Please design the left side rail of a garden dump cart's front frame. It joins two cross members to the hinge on which the plastic tray folds up by 77°.

Datum: the foot of the rail's inner face, below the hinge axis; x forward, y outward, z up.
- Hinge: axis at x = 0, z = 17. A steel bush, 17 mm across, leaves 3.5 mm between the tray's boss at y = -0.5 and its own 22 mm flange. A 13 mm nut sits outside that.
- Tray: side wall just inside y = -1; a level ledge at z = 30 from there to y = 11; nose at x = 482.
- Front cross member: flat top at z = 0, x = 388 to 422, reaching out to y = 5.3.
- Middle cross member: top at z = 0, centred on x = 279. Its 50 mm wide ears turn up with a 2.5 mm inside radius, inner face at y = 2.5, to z = 21.

In towing the hinge loads the rail with 250 N backwards and 200 N upwards; when a wheel hits a kerb it pushes the rail forwards with about 500 N. It works outdoors in wet soil. We need 100,000 a year.

The rail has to pass between the tray's wall and the middle member's ears, so its web is 2.5 mm thick. I make it an angle in S235 from a progressive die, welded to the members and then powder coated. The web is 30 mm high and the flange turns outward under the tray's ledge to y = 22, which supports the tray along its side.

The flange starts 20 mm ahead of the hinge, clear of the bush's flange and a spanner. The rear end is rounded at 12.5 mm about the hinge, so it clears the ledge by 0.5 mm as the rail turns. The hole is 17.5 mm for the 17 mm bush.

A notch 2.5 mm high clears the inside radius of the ears' bend. It is also the weakest place: 200 N at 253 mm is 51 Nm, on about 466 mm³, or 110 MPa.

The model, in CadQuery:

```python
"""Left rail. From the foot of its inner face, under the hinge."""

import cadquery as cq

FLOOR_Z = 290
LEDGE_Z = 320
HINGE_X, WALL_BOLT_Z = -408, 307
NOSE_X = 74
SHEET = 2.5
RAIL_FLANGE = 22
RAIL_NOSE_R = 14
RAIL_EYE_R = 12.5
RAIL_RELIEF = 20
BUSH_HOLE = 17.5
MIDDLE_X = -129
MIDDLE_W = 50

nose, high, eye = NOSE_X - HINGE_X, LEDGE_Z - FLOOR_Z, WALL_BOLT_Z - FLOOR_Z
neck = high - 3 * SHEET

rail = (
    cq.Workplane("YZ", origin=(RAIL_RELIEF, 0, 0))
    .moveTo(0, 0)
    .lineTo(0, high - 2 * SHEET)
    .tangentArcPoint((2 * SHEET, high), relative=False)
    .lineTo(RAIL_FLANGE, high)
    .lineTo(RAIL_FLANGE, high - SHEET)
    .lineTo(2 * SHEET, high - SHEET)
    .tangentArcPoint((SHEET, high - 2 * SHEET), relative=False)
    .lineTo(SHEET, 0)
    .close()
    .extrude(nose - RAIL_RELIEF)
)
for end, radius in ((">X", RAIL_NOSE_R), ("<X", 2 * SHEET)):
    rail = rail.edges("|Z").edges(">Y").edges(end).fillet(radius)

plate = (
    cq.Workplane("XZ")
    .moveTo(RAIL_RELIEF, 0)
    .lineTo(RAIL_RELIEF, neck)
    .lineTo(0, neck)
    .lineTo(0, eye)
    .lineTo(-RAIL_EYE_R, eye)
    .lineTo(-RAIL_EYE_R, RAIL_EYE_R)
    .tangentArcPoint((0, 0), relative=False)
    .close()
    .extrude(-SHEET)
)
boss = cq.Workplane("XZ").center(0, eye).circle(RAIL_EYE_R).extrude(-SHEET)
bore = cq.Workplane("XZ").center(0, eye).circle(BUSH_HOLE / 2).extrude(-SHEET)

# notch for the bend of the middle member
notch = (
    cq.Workplane("XZ")
    .center(MIDDLE_X - HINGE_X, 0)
    .rect(MIDDLE_W + SHEET, 2 * SHEET)
    .extrude(-SHEET)
    .edges("|Y")
    .fillet(SHEET / 2)
)

result = rail.union(plate.union(boss).cut(bore)).cut(notch)
```
